Hold two lead batteries down in a robot's drawer, so that they stay put when a wheel drops off a sill.
- The batteries stand in line, each 195 mm long and 130 mm wide, with 4 mm between them and their tops level. Together they weigh 21.6 kg.
- Two upright M6 rods rise from the drawer on the centre line, 210 mm to each side of the middle.
- Allow for an uplift of 420 N in all, about twice the batteries' weight.
- The terminals stand 45 mm to each side of the centre line, and their insulating boots are 22 mm across. Metal must stay well away from them.
- There are 31 mm between the batteries' tops and the deck above, rod ends and nuts included.
- Ten a year; it comes off each time the batteries are changed.

The rods stand 420 mm apart with nothing between them to pull down on, so the clamp is a beam along both batteries. Spread evenly, the uplift bends it with 420 × 420 / 8 = 22 N m.

A flat steel strip, 36 × 3 mm, would see about 410 N/mm² and stay bent. With its edges folded up to 18 mm, the same sheet becomes a channel with a section modulus of about 460 mm³, and the stress falls to 48 N/mm². One laser cut and two bends make it, with no welding.

The channel's flat back lies on the batteries and its edges point up, so nothing digs into the cases. At 36 mm wide it keeps 16 mm from the terminal boots, and its paint adds some insulation. The height leaves 13 mm under the deck.

Two 6.6 mm holes drop over the rods. The nuts sit inside the channel, open to a socket from above.

CAD program (CadQuery, mm):

```python
"""Battery clamp. A channel that lies along both batteries."""

import cadquery as cq

TIE_X = 210
CLAMP_T = 3
CLAMP_W = 36
CLAMP_H = 18
CLAMP_L = 444
CLEAR = {3: 3.4, 4: 4.5, 5: 5.5, 6: 6.6}


def corners(length, width):
    """The points of a rectangular pattern about the origin; two of them if it has no width."""
    return [(sx * length / 2, sy * width / 2) for sx, sy in ((1, 1), (-1, 1), (-1, -1), (1, -1))[:4 if width else 2]]


def trough(width, radius):
    """A bar as long and high as the clamp, with its lower long edges rounded."""
    return (
        cq.Workplane("XY")
        .box(CLAMP_L, width, CLAMP_H, centered=(True, True, False))
        .edges("|X and <Z")
        .fillet(radius)
    )


TIE_RODS = corners(2 * TIE_X, 0)

# bends have an inner radius of one thickness
clamp = (
    trough(CLAMP_W, 2 * CLAMP_T)
    .cut(trough(CLAMP_W - 2 * CLAMP_T, CLAMP_T).translate((0, 0, CLAMP_T)))
    .pushPoints(TIE_RODS)
    .circle(CLEAR[6] / 2)
    .cutBlind(CLAMP_T)
)

result = clamp
```
